Three hollow brackets hang from a simulator cabin's frame, and two hydraulic legs push on each. This piece forms the bracket's underside and flanks, between a 20 mm outer wall and a 5 mm back wall whose facing sides are 65 mm apart. Measure from the midpoint between the two leg joints, with y up. The joint block bolts to the outer wall from y = 10 up, 66 mm to either side. At y = 155 the bracket meets a plate under the frame and should be 400 mm wide there, to reach two frame tubes. It passes through the cabin's plastic belly, and the hole for it should stay small. Each leg pushes with up to 12.6 kN; together they press the bracket outward with 9 kN. All joints between these parts are welded. Volume is 18 a year.

One strip of 5 mm S355 does the work of five plates and saves four weld seams. It is laser-cut 65 mm wide and bent four times by 45°, with an inside radius of 6 mm.

The foot is 160 mm wide at y = 5, just wider than the joint block's seat. From there the flanks open at 45° and reach 400 mm at y = 125, then rise straight to the frame. The bracket is therefore wide where it needs the two frame tubes, and narrower below. The belly slants across it high on the flanks, where it is still about 320 mm wide at the back wall and 355 mm at the outer one, so the hole is only 45 to 80 mm shorter than straight flanks would need.

In the closed box the thick outer wall and the back wall take the bending, and this strip carries the shear between them. The 9 kN outward push on two flanks of 65 × 5 mm gives 14 MPa, so 5 mm is set by welding and handling more than by strength.

The part in CadQuery (millimetres):

```python
"""Pedestal. One bent strip is the bracket's floor and both its flanks.
x and y start at the midpoint between the leg joints; z = 0 is the back wall's inner face, 135 mm behind it, and z points to the outer wall."""

import math
import cadquery as cq

PEDESTAL_FOOT, PEDESTAL_HALF, PEDESTAL_TAPER, PEDESTAL_TOP = (80, 5), 200, 45, 155  # the foot: half its width, and its height
PEDESTAL_W = 65
PEDESTAL_T = 5
PEDESTAL_BEND = 6
PEDESTAL_KNEE = PEDESTAL_FOOT[1] + (PEDESTAL_HALF - PEDESTAL_FOOT[0]) * math.tan(math.radians(PEDESTAL_TAPER))


def pedestal_outline(inset=0.0):
    """A bracket seen from outside, or the room within a wall of that thickness."""
    (foot, low), taper = PEDESTAL_FOOT, math.radians(PEDESTAL_TAPER)
    right = [
        (foot - inset * math.tan(taper / 2), low + inset),
        (PEDESTAL_HALF - inset, PEDESTAL_KNEE + inset * math.tan(math.pi / 4 - taper / 2)),
        (PEDESTAL_HALF - inset, PEDESTAL_TOP),
    ]
    left = [(-x, y) for x, y in right[::-1]]
    return (
        cq.Sketch()
        .polygon([*right, *left, right[0]])
        .vertices("not >Y")
        .fillet(PEDESTAL_BEND + PEDESTAL_T - inset)
        .reset()
    )


room = cq.Workplane("XY").placeSketch(pedestal_outline(PEDESTAL_T)).extrude(PEDESTAL_W)
strip = cq.Workplane("XY").placeSketch(pedestal_outline()).extrude(PEDESTAL_W).cut(room)

result = strip
```
